This covers the back of a robot's left hand, soft enough to brush against people and dishes.

- Datum: the wrist's yaw axis and the hand's middle plane. x runs toward the fingers, y toward the thumb.
- Palm frame: a plate 3 mm thick, its back face 11 mm behind the middle plane, with Ø4 holes at x = 92, y = ±23. Screw heads Ø3.8 and 2 mm high stand on that face, among them one at x = 110, y = 11.5 and one at x = 106, y = 34.
- The palm's own soft pad meets this piece in the middle plane, between x = 32 and 112, and is up to 94 mm wide. It is glued to this piece and has no other fastening.
- The thumb's fork swings about a line along x at y = 37. It occupies x = 33 to 53.
- The wrist yoke's foot passes the corner on the little finger's side, between y = -22 and -29. It swings 37 mm from the yaw axis and reaches x = 36 when the hand bends back by its full 40°.
- Wrist and finger ends stay open.
- 12,000 a year. Indoors.

The cover should give when it touches something and snap on without screws. TPU does both, and injection moulding makes the shell with its studs in one shot.

The wall is 1.8 mm. It stands up to 19 mm behind the middle plane and falls to 16 toward the fingers. That leaves about 1.3 mm over the screw head at x = 110 and about 0.6 mm over the one at x = 106, y = 34. With a finger end only 15 mm deep, the first would have about 0.3 mm and the second would run about 0.1 mm into the rounded side of the wall.

Two studs press into the palm's Ø4 holes. Each is a hexagon 4.5 mm across its corners, so only six ribs are squeezed. That doesn't need the close tolerance of a round plug. But the studs hold the glued-on pad too, and whatever the hand grips against the pad pushes it and the cover backward, off the plate. Only the ribs' friction resists, and it isn't shown to be enough. Before the mould is made, fit a trial cover and pad in the same TPU and press on the pad as hard as the fingers can. If the studs slip, they need heads that snap through the plate. A Ø6 post carries each stud and stops against the plate, which sets the cover's height.

The thumb needs a notch in the edge, open from the wrist end to x = 54.5 and from y = 24 outward. That clears its fork by more than 1 mm. A slanted cut at the opposite corner makes way for the wrist yoke. Near y = -22 the cover's edge lies at x = 37.6. The yoke's foot reaches only x = 36, so it clears the edge by more than 1 mm. A cut 3 mm narrower would bring the edge to x = 34.6, and the foot would strike it by about 1 mm as the hand bends back. The palm's pad has that narrower cut. The foot doesn't reach it there, but the pad's designer is asked to widen it by 3 mm too, so that the glued edges meet. Both ends are open, so the fingers curl without touching the shell, and the hand bends freely too.

The model, in CadQuery, has studs without heads:

```python
"""Left hand back."""

import math
import cadquery as cq

DRAFT = 1.5
STUD = 4
CRUSH = 0.5
HAND_ROWS = [(32, -26, 33, -17, 20, 3.5, 0), (52, -38, 38, -18, 19, 4, 0), (78, -46, 46, -19, 18, 5, 0), (112, -47, 47, -16, 16, 5, 0)]
SMALL_EAR = 18
PALM_BACK = SMALL_EAR
PALM_STEP = 7
THUMB_ROOT = (43, 37)


def tan(angle):
    return math.tan(math.radians(angle))


def post(x, y, d, z0, z1, draft=DRAFT):
    """A round boss that is d across at z1 and widens toward z0."""
    return cq.Workplane(obj=cq.Solid.makeCone(d / 2 + (z1 - z0) * tan(draft), d / 2, z1 - z0, cq.Vector(x, y, z0)))


def section(x, y0, y1, z0, z1, n, mid, slope):
    """The outline across X at x, below mid: y0 to y1 wide at height mid, down to z0. n: 2 an ellipse, 3 full, 6 nearly square. It leans in from mid by slope, the draft."""
    y, half, high = (y0 + y1) / 2, (y1 - y0) / 2, z0 - mid
    lean = min(slope * abs(high), 0.6 * half)
    turns = [k * math.pi / 400 for k in range(401)]
    rise = [abs(math.sin(t)) ** (2 / n) if 0 < k < 400 else 0 for k, t in enumerate(turns)]
    fine = [cq.Vector(x, y + (half - lean * r) * math.copysign(abs(math.cos(t)) ** (2 / n), math.cos(t)), mid + high * r) for t, r in zip(turns, rise)]
    run = [0]
    for a, b in zip(fine, fine[1:]):
        run.append(run[-1] + (b - a).Length)
    points, i = [fine[0]], 0
    for k in range(1, 12):
        s = run[-1] * k / 12
        while run[i + 1] <= s:
            i += 1
        points.append(fine[i] + (fine[i + 1] - fine[i]) * ((s - run[i]) / (run[i + 1] - run[i])))
    points.append(fine[-1])
    ways = [cq.Vector(0, -lean, way * high).normalized() * (run[-1] / 12) for way in (1, -1)]
    curve = cq.Edge.makeSpline(points, tangents=ways, parameters=[float(k) for k in range(13)], scale=False)
    return cq.Wire.assembleEdges([curve, cq.Edge.makeLine(cq.Vector(x, y0, mid), cq.Vector(x, y1, mid))])


def even(rows):
    """Rows at even steps, on curves that pass through the given ones and never overshoot them: a loft through uneven sections bulges."""
    steps = [math.hypot(b[0] - a[0], max(abs(v - u) for u, v in zip(a[1:5], b[1:5]))) for a, b in zip(rows, rows[1:])]
    rates = [[(v - u) / h for u, v in zip(a, b)] for a, b, h in zip(rows, rows[1:], steps)]
    slopes = [rates[0], *([2 * p * q / (p + q) if p * q > 0 else 0 for p, q in zip(a, b)] for a, b in zip(rates, rates[1:])), rates[-1]]
    out, count = [], min(max(round(sum(steps) / 15), 20), 40)
    for i in range(count):
        s, k = i * sum(steps) / (count - 1), 0
        while k < len(steps) - 1 and s > steps[k]:
            s, k = s - steps[k], k + 1
        t, h = s / steps[k], steps[k]
        out.append([(1 + 2 * t) * (1 - t) ** 2 * a + t * (1 - t) ** 2 * h * p + t * t * (3 - 2 * t) * b + t * t * (t - 1) * h * q for a, b, p, q in zip(rows[k], rows[k + 1], slopes[k], slopes[k + 1])])
    return out


def inset(rows, wall, past=1.0):
    """The rows of the room inside a wall, which runs past both open ends."""
    out = []
    for k, r in enumerate(rows):
        a, b = rows[max(k - 1, 0)], rows[min(k + 1, len(rows) - 1)]
        sides = [r[i] + wall * math.hypot(1, (b[i] - a[i]) / (b[0] - a[0])) * (1 if i % 2 else -1) for i in range(1, 5)]
        out.append((r[0], *sides, *r[5:]))
    out[0] = (out[0][0] - past, *out[0][1:])
    out[-1] = (out[-1][0] + past, *out[-1][1:])
    return out


def body(rows, wall=0.0, draft=DRAFT):
    """The lower half of a smooth solid along X through rows (x, y0, y1, z0, z1, n, mid).
    With wall: the room inside, which runs past the open ends and reaches 1 past mid, so that a half shell is the one less the other."""
    rows = even(inset(rows, wall) if wall else rows)
    if wall:
        rows = [(*r[:6], r[6] + 1) for r in rows]
    near = [(rows[max(k - 1, 0)], rows[min(k + 1, len(rows) - 1)]) for k in range(len(rows))]
    steep = [min(math.hypot(1, max(abs(b[1] - a[1]), abs(b[2] - a[2])) / (b[0] - a[0])), 4) for a, b in near]
    return cq.Workplane(obj=cq.Solid.makeLoft([section(*r, tan(draft) * s) for r, s in zip(rows, steep)]))


def ribbed_stud(hole, x, y, z):
    """Stands at that point; the hole squeezes the six corners of its hexagon."""
    ribs = cq.Workplane("XY", origin=(x, y, z - 0.5)).polygon(6, hole + CRUSH).extrude(hole + 0.5)
    tip = cq.Workplane("XY", origin=(x, y, z - 1)).circle((hole + 1) / 2).extrude(hole + 1).faces(">Z").edges().chamfer(0.9)
    return ribs.intersect(tip)


GLOVE_STUDS = [(92, -23), (92, 23)]

thumb = cq.Workplane("XY").box(31.5, 46, 80, centered=(False, False, True)).translate((THUMB_ROOT[0] - 20, 24, 0))
# room for the wrist yoke's swing
swing = cq.Workplane("XY").polyline([(30, -11), (50, -40), (30, -40)]).close().extrude(400, both=True)

hollow = body(HAND_ROWS, 1.8).union(thumb).union(swing)
for x, y in GLOVE_STUDS:
    hollow = hollow.cut(post(x, y, 6, -30, PALM_STEP - PALM_BACK))
    hollow = hollow.cut(ribbed_stud(STUD, x, y, PALM_STEP - PALM_BACK))

result = body(HAND_ROWS).cut(hollow)
```
